An assembly station stands on a welded table frame. This part is the frame's upper left side member.

- It joins the front and rear legs, 40 mm square tubes whose facing sides are 670 mm apart. Its top is flush with the legs' tops.
- It supports the edge of a 20 mm tabletop. Worst load: 800 N at mid-length.
- A guard frame on the tabletop is held by six M6 screws from above, two of them in this rail. These two stand 250 mm either side of mid-length and 27.5 mm in from the frame's outer left face. They need threads here, and nobody can reach inside to hold a nut.
- The frame distorts when welded, yet the screws must meet the tabletop's holes. On the tabletop's underside, each of these holes has a recess 16 mm across and 1.5 mm deep.
- Dry factory indoors.
- 10 a year.

The rail is 40 x 40 x 2 mm S235 tube, sawn square to 670 mm, so that it matches the legs and welds flush to them. As a simply supported beam with 800 N in the middle it sees 800 x 670/4 = 134 N·m. With a section modulus of 3,540 mm³ that is 38 MPa, far below yield.

Two 9 mm holes in the top wall take M6 blind rivet nuts, which are set from outside. Their heads, 13 mm across and 1.5 mm thick, lie in the tabletop's recesses, so the top rests flat on the rail. They lie 7.5 mm off the tube's centre line, where the guard's screws come down. They are drilled after welding, to the tabletop's pattern, so weld distortion doesn't move them.

The legs close both ends. A 4 mm hole in the bottom wall, 40 mm from one end, lets hot air out while the last seam is welded. The frame is then powder coated as a whole.

CAD program (FreeCAD, mm):

```python
"""Left rail. The origin is the middle of the tube, 20 mm in from the frame's outer left face; +X points in under the table, +Y to the rear, +Z up."""

import FreeCAD as App
import Part
from FreeCAD import Vector

TABLE_W = 1200
TABLE_D = 750
TUBE, WALL, TUBE_R = 40, 2, 3
LEG_X = (TABLE_W - TUBE) / 2
SIDE_RAIL_L = TABLE_D - 2 * TUBE
VENT_D, VENT_FROM_END = 4, 40  # lets the air out of a tube as it is welded shut
RIVET_NUT = {6: (9, 13, 14, 6.5), 8: (11, 16, 16.5, 8)}  # hole, head, length under the head, thread
GUARD_W = 1170
GUARD_TUBE = 25
POST_X = (GUARD_W - GUARD_TUBE) / 2
GUARD_BOLT_Y = 250


def both(half):
    return -half, half


def rounded_bar(size, r, length):
    """A square bar along y, centred on the origin, with its long edges rounded."""
    bar = Part.makeBox(size, length, size, Vector(-size / 2, -length / 2, -size / 2))
    long_edges = [e for e in bar.Edges if abs(e.CenterOfMass.y) < 0.001 and e.BoundBox.YLength > length / 2]
    return bar.makeFillet(r, long_edges)


SIDE_RAIL_VENT = [Part.makeCylinder(VENT_D / 2, WALL, Vector(0, SIDE_RAIL_L / 2 - VENT_FROM_END, -TUBE / 2))]
LEFT_RAIL_HOLES = [
    Part.makeCylinder(RIVET_NUT[6][0] / 2, WALL, Vector(LEG_X - POST_X, y, TUBE / 2 - WALL))
    for y in both(GUARD_BOLT_Y)
]
size = TUBE
r = TUBE_R
length = SIDE_RAIL_L
holes = SIDE_RAIL_VENT + LEFT_RAIL_HOLES

piece = rounded_bar(size, r, length).cut(rounded_bar(size - 2 * WALL, r - WALL, length))
piece = piece.cut(holes)

result = piece
Part.show(result)
```
